- Job: passes a finger's press through a drone's top cover to a switch on the board below. It must spring back by itself and never rattle out.
- Datum: the button's axis; z is up, y runs towards the tail.
- Cover: a 9.1 mm round hole on the axis. The outer skin is at about z 4.5.
- Support: a 3.2 mm boss hangs from the cover at y 17.3, its end face at z 1.0, with a 1.1 mm hole up its middle.
- Switch: a 2 mm plunger on the axis, its top at z -2.4. It needs 3.5 N and travels 0.25 mm. At rest the button must not touch it.
- Use: outdoors, dry, 5 to 35 °C.
- Quantity: 60,000 a year.

The press is short and the only support is 17.3 mm away, so cap, spring and stem can be one ABS moulding. A flat arm, 3 mm wide and 1 mm thick, runs from the cap to an eye under the boss, where a 1.4 mm screw holds it.

The stem ends at z -2.0, which leaves 0.4 mm to the switch. A full press is 0.4 + 0.25 = 0.65 mm. Over about 11 mm of free arm that takes roughly 0.3 N and stresses the ABS to about 9 MPa, so the switch sets the feel.

The cap is 8.6 mm across at its top, with about 0.2 mm of clearance a side in the hole, and stands some 0.5 mm proud so that a finger finds it. It is hollow, with walls of about 1 mm, to avoid a thick lump that would sink. The stem tapers from the cap to 1.8 mm at its foot, so it draws from the mould.

The part in FreeCAD (millimetres):

```python
"""Power button. Its origin is on the button's axis, at the underside of the flexing arm."""

import math
import FreeCAD as App
import Part
from FreeCAD import Vector

THIN = 1.0
DRAFT = 0.7
SMALL_BOSS_D = 3.2
SMALL_CLEAR_D = 1.6
BUTTON_Y, BUTTON_D, BUTTON_TOP = -19.3, 8.6, 58
BUTTON_ARM_Z, BUTTON_ARM_W, BUTTON_SCREW_Y, BUTTON_GAP = 53, 3, -2, 0.4  # the gap lies between stem and switch
BOARD = (29, 56, 1)
BOARD_Z = 47.1
SWITCH = (4.2, 3.2, 1.6)
PLUNGER_H = 0.9
LEAN = math.tan(math.radians(DRAFT))


def post(x, y, d, root, tip):
    """A drafted boss, or the core pin of a hole: d across at its tip."""
    return Part.makeCone(d / 2 + LEAN * abs(tip - root), d / 2, abs(tip - root), Vector(x, y, root), Vector(0, 0, tip - root))


top, eye, foot = BUTTON_TOP - BUTTON_ARM_Z, BUTTON_SCREW_Y - BUTTON_Y, BOARD_Z + BOARD[2] + SWITCH[2] + PLUNGER_H + BUTTON_GAP - BUTTON_ARM_Z
button = post(0, 0, BUTTON_D, 0, top)
button = button.makeFillet(0.6, [max(button.Edges, key=lambda e: e.CenterOfMass.z)])
# flexing arm and stem
arm = Part.makeBox(BUTTON_ARM_W, eye, THIN, Vector(-BUTTON_ARM_W / 2, 0, 0))
arm = arm.fuse(Part.makeCylinder(SMALL_BOSS_D / 2 + 0.4, THIN, Vector(0, eye, 0)))
arm = arm.cut(Part.makeCylinder(SMALL_CLEAR_D / 2, THIN, Vector(0, eye, 0))).removeSplitter()
button = button.fuse(arm).removeSplitter()
button = button.cut(post(0, 0, BUTTON_D - 2 * THIN, -1, top - THIN))
button = button.fuse(post(0, 0, 1.8, top - THIN / 2, foot)).removeSplitter()

result = button
Part.show(result)
```
